Seen from the side, this is what pupils look at: the centre of a robot's wheel. It also passes the clamping force of the axle screw to the hub. Datum: the hub's flat floor, heights outward.

- Hub: round recess 31.6 mm across, its rim 8.5 mm above the floor. In the centre a 5.2 mm hole, 1.7 mm deep, then a narrower one for the screw.
- Screw: 2.5 x 32 mm, head 4.75 mm across. It bites into a shaft that ends 22.9 mm below the floor and is bored 10 mm deep; at least 7 mm should hold.
- The cap stays below the rim, so that walls and table legs don't scrape it.
- It should look like a car's spoked wheel.
- Straight-opening mould, 12,000 a year.

The screw sets the one height that matters. Its head bears 1.3 mm above the hub's floor, so 32 - 1.3 - 22.9 = 7.8 mm bites in the shaft, with 2.2 mm of bore to spare. The head sinks into a 5.2 mm well, and the 1.5 mm pilot below it centres the cap and thickens the seat to 2.8 mm.

ABS, injection moulded and parted at the back, gives the look in one shot. Five spokes, 2.6 mm wide, fork into thinner arms toward a 1.5 mm rim, with pockets between them down to a 1.3 mm web. Windows go right through that web. All of it draws straight outward.

The rim is 29.6 mm across at the front and 30 mm at the back, which leaves at least 0.8 mm to the recess's side wall. At 6.5 mm high the cap ends 2 mm below the hub's rim, so the hub takes the scrapes. The face dishes in by 1 mm toward the boss.

The model, in build123d:

```python
"""Hub cap."""

import functools
from build123d import *

HEAD = (Align.CENTER, Align.CENTER, Align.MAX)
DRAFT = 0.6
AXLE_CLEAR = 2.8
CAP_D, CAP_H, CAP_RIM, CAP_WEB, CAP_BOSS_D, CAP_WELL_D, CAP_DISH = 29.6, 6.5, 1.5, 1.3, 7.6, 5.2, 1
CAP_FILLET, CAP_PILOT = 0.65, (5, 1.5)
SPOKES, SPOKE_W, FORK_W, FORK_R, FORK_ANGLE = 5, 2.6, 1.2, 7.5, 17
SPOKE_GROOVE = (2.8, 0.8, 0.6)  # length, width, depth


def pocket(outline, depth, angle, radius):
    """A moulded pocket from the outline at its mouth to a floor at that depth along z, with draft and a rounded foot."""
    mouth = Plane(outline.center(), z_dir=(0, 0, depth))
    with BuildPart() as room:
        extrude(outline, abs(depth), dir=mouth.z_dir)
        draft(faces().sort_by(Axis.Z)[1:-1], mouth, angle)
        fillet(edges().group_by(Axis(mouth.origin, mouth.z_dir))[-1], radius)
    return room.part


def cap_openings():
    """What lies between the rim, the boss and the five forked spokes."""
    inside = CAP_D / 2 - CAP_RIM
    arm = Vector(CAP_D / 2, 0).rotate(Axis.Z, FORK_ANGLE) - Vector(FORK_R - 0.5, 0.4)
    with BuildSketch() as spoke:
        Rectangle(FORK_R, SPOKE_W, align=(Align.MIN, Align.CENTER))
        with Locations(Location((FORK_R - 0.5, 0.4), Vector(1, 0).get_signed_angle(arm, Vector(0, 0, 1)))):
            Rectangle(arm.length, FORK_W, align=(Align.MIN, Align.CENTER))
        mirror(about=Plane.XZ)
    with BuildSketch(Plane.XY.offset(CAP_H)) as openings:
        Circle(inside)
        Circle(CAP_BOSS_D / 2, mode=Mode.SUBTRACT)
        with PolarLocations(0, SPOKES):
            add(spoke.sketch, mode=Mode.SUBTRACT)
        fillet(vertices(), CAP_FILLET + 0.15)
    return openings.sketch


@functools.cache
def make_hub_cap():
    with BuildPart() as cap:
        with BuildSketch(Plane.XZ):
            Polygon((0, 0), (CAP_D / 2 + 0.2, 0), (CAP_D / 2, CAP_H), (CAP_D / 2 - CAP_RIM - 0.5, CAP_H), (CAP_BOSS_D / 2 + 0.5, CAP_H - CAP_DISH), (0, CAP_H - CAP_DISH), align=None)
            fillet(vertices().group_by(Axis.Y)[-1].sort_by(Axis.X)[-1], 0.5)
        revolve(axis=Axis.Z)
        Cone(CAP_PILOT[0] / 2 - 0.05, CAP_PILOT[0] / 2, CAP_PILOT[1], align=HEAD)
        add([pocket(opening, CAP_WEB - CAP_H, DRAFT, CAP_FILLET) for opening in cap_openings().faces()], mode=Mode.SUBTRACT)
        with BuildSketch():
            with PolarLocations(8, SPOKES, start_angle=180 / SPOKES):
                Trapezoid(4.4, 4, 75, rotation=90)
            with PolarLocations(11.3, SPOKES):
                Trapezoid(2.4, 1.8, 66, rotation=90)
        extrude(amount=CAP_WEB + CAP_FILLET, mode=Mode.SUBTRACT)
        with BuildSketch(Plane.XY.offset(CAP_H - CAP_DISH - SPOKE_GROOVE[2])):
            with PolarLocations((CAP_BOSS_D / 2 + FORK_R) / 2, SPOKES):
                SlotOverall(*SPOKE_GROOVE[:2])
        extrude(amount=CAP_H, mode=Mode.SUBTRACT)
        with Locations((0, 0, CAP_H)):
            CounterBoreHole(AXLE_CLEAR / 2, CAP_WELL_D / 2, CAP_H - CAP_WEB)
    return cap.part


result = make_hub_cap()
```
